A white plastic cap closes the slanted end of a robot's shoulder barrel, and its edge and three screws need covering. The barrel's end is an ellipse with half axes of 59.5 and 58 mm. On it lies the cap's flange, 1.2 mm inside that edge and 2.8 mm high. The cap's middle rises to 7.5 mm, with half axes of 49.7 and 48.2 mm at its foot and 0.2 mm less at the top. The M3 heads lie 0.2 mm deep in the flange, 5.2 mm inside the barrel's edge. They are tightened lightly without thread locker, so whatever covers them must also keep them from backing out. It has to come off by hand for service and be kind to people who bump into it. Two on each arm make 600 a year.

A part that comes off by hand, holds without screws and is soft to bump into suggests a stretched ring, so I press it from silicone in a two-part mould. It has no undercut: the inside steps once, and the outside only narrows upward.

The opening is moulded about 1 mm smaller all round than the cap's raised middle, a stretch of 2.1%, and that grip keeps it on. A skirt 1.2 mm thick drops past the flange and ends flush with the barrel. Moulded at the barrel's own size it would not: stretching the opening by 1 mm all round carries the skirt out by about 0.9 mm, and it would stand that far proud as a soft ledge. So the skirt and the foot of the bevel above it are moulded 0.9 mm smaller all round, the skirt inside as well as outside, and the stretch brings them flush.

From there the outside slopes inward as a soft bevel to 7.4 mm, just under the cap's top, so no edge stands up to be caught. Over the screw heads the rubber is about 3 mm thick and lies just above them, which stops them from working out.

The model, in build123d:

```python
"""Shoulder cap rim."""

import math
from types import SimpleNamespace as Sizes
from build123d import *

RATIO, EFFICIENCY = 100, 0.8
CAP_SLANT = 13
CAP_FLANGE = 2.8
CAP_RIM = 10
CAP_DRAFT, RIM_HEIGHT = 0.2, 7.4
RIM_STRETCH = 0.021  # the share by which a rim is moulded smaller than its seat
RIM_SPREAD = 0.9  # by which that stretch carries the skirt out, all round
BAND_WALL = 1
CAN_FLANGE, CAN_WEB, CAN_WALL, BRAKE_PILOT = 3, 6, 2, 1
INPUT_LENGTH = 6
BRAKE_HUB_LIFT = 0.5
STANDOFF = 18
BOARD = 1.6
CODE_DISC = 2
CODE_SEAT = 3.6
RING_GAP = 1.3  # from the board to each code ring, of which the head takes 0.9
BUSH_MOUTH = 4


def port(d, bore, depth, screw, band):
    """A socket that takes a hub or a tube fitting: outside, bore, its depth, the radial screws and the band over them."""
    return Sizes(d=d, bore=bore, depth=depth, screw=screw, band=band, neck=d - 2 * BAND_WALL, screw_length={3: 8, 4: 10}[screw])


LARGE = Sizes(name="Large", tail=20, tail_bore=15, bearing=27, bearing_name="6704 ZZ", tube=12.7, tube_bore=10.9, tube_bearing=19.05, tube_bearing_name="R1212 ZZ",
              post_r=31.5, board=74, board_hole=15, notches=(), notch_r=0, lead_angle=230, coil_angle=300, bundle=3.7, clips={"shaft": (11.5, -15, -30), "port": (31, -3.5, 0)})


def module(name, d, length, wall, seat_ring, port_z, port_x, blend, side, gear, motor, brake, rear, hub_plate, shaft_screw):
    """One size of joint. z runs from the running seam toward the cap, x toward the side port."""
    j = Sizes(**locals())
    j.skirt = gear.od + 0.6
    j.can_d = gear.body + 2 * CAN_WALL
    j.flange_z = gear.screw + 1
    j.gear_z = j.flange_z + gear.flange
    j.seat_z = j.gear_z + CAN_FLANGE
    j.gear_end = j.gear_z + gear.depth
    j.input_z = j.gear_end + INPUT_LENGTH
    j.rotor_z = j.input_z + 1.5
    j.stack_z = j.rotor_z + 2
    j.stack_end = j.stack_z + motor.stack
    j.web_z = j.stack_end + motor.winding + 1.5
    j.can_end = j.web_z + CAN_WEB
    j.brake_z = j.can_end - BRAKE_PILOT
    j.board_z = j.can_end + STANDOFF
    j.flat_z = j.brake_z + BRAKE_HUB_LIFT
    j.motor_ring_z, j.output_ring_z = j.board_z - RING_GAP, j.board_z + BOARD + RING_GAP
    j.shaft_end = j.motor_ring_z - CODE_DISC
    j.shaft_head_z = j.input_z + shaft_screw - 4.5
    j.tube_z = BUSH_MOUTH - gear.proud
    j.tube_length = round(j.output_ring_z + CODE_SEAT - j.tube_z, 1)
    j.board_on_brake = brake.pcd == 2 * rear.post_r
    j.amps = round(motor.amps * gear.rated / (RATIO * EFFICIENCY * motor.torque), 1)
    j.can_bore = motor.od - 2 * motor.rim + 1.8
    j.lead_r = j.can_bore / 2 - motor.slot / 2 - 0.3
    return j


SHOULDER = module("Shoulder", d=116, length=122, wall=4, seat_ring=10, port_z=72, port_x=73, blend=3, side=port(114, 104, 16, 4, 11.5), rear=LARGE, hub_plate=5, shaft_screw=20,
                  gear=Sizes(size=25, od=110, flange=9, pcd=102, count=12, screw=4, screw_length=20, body=90, depth=27.5, proud=10.5, bore=29, shaft=35, out_d=76, out_pcd=57, out_count=12,
                             out_screw=4, out_length=12, in_d=42, in_pcd=35.5, rated=108, peak=157, grams=(1390, 460, 140)),
                  motor=Sizes(od=85, stack=13, winding=5.5, gap_d=63, bore=51, rim=2.2, slot=6, torque=1.4, amps=9.2, rpm=2400, grams=(164, 168, 120)),
                  brake=Sizes(d=70, pcd=63, angles=(90, 210, 330), torque=2.6, grams=280))


def cap_axes(j, inset=0):
    """Half axes of the ellipse in which the slant cuts the barrel."""
    return j.d / 2 / math.cos(math.radians(CAP_SLANT)) - inset, j.d / 2 - inset


def rim_hollow(j):
    with BuildPart() as hollow:
        with BuildSketch():
            Ellipse(*cap_axes(j, 1.2 + RIM_SPREAD))
        extrude(amount=CAP_FLANGE)
        with BuildSketch():
            Ellipse(*cap_axes(j, CAP_RIM - CAP_DRAFT / 2 + RIM_STRETCH * (j.d / 2 - CAP_RIM)))
        extrude(amount=RIM_HEIGHT)
    return hollow.part


def rim_outside(j):
    with BuildPart() as outside:
        for inset, z in ((RIM_SPREAD, 0), (0.2 + RIM_SPREAD, CAP_FLANGE + 0.6), (CAP_RIM - 1, RIM_HEIGHT)):
            with BuildSketch(Plane.XY.offset(z)):
                Ellipse(*cap_axes(j, inset))
        loft(ruled=True)
    return outside.part


j = SHOULDER

with BuildPart() as rim:
    add(rim_outside(j))
    add(rim_hollow(j), mode=Mode.SUBTRACT)

result = rim.part
```
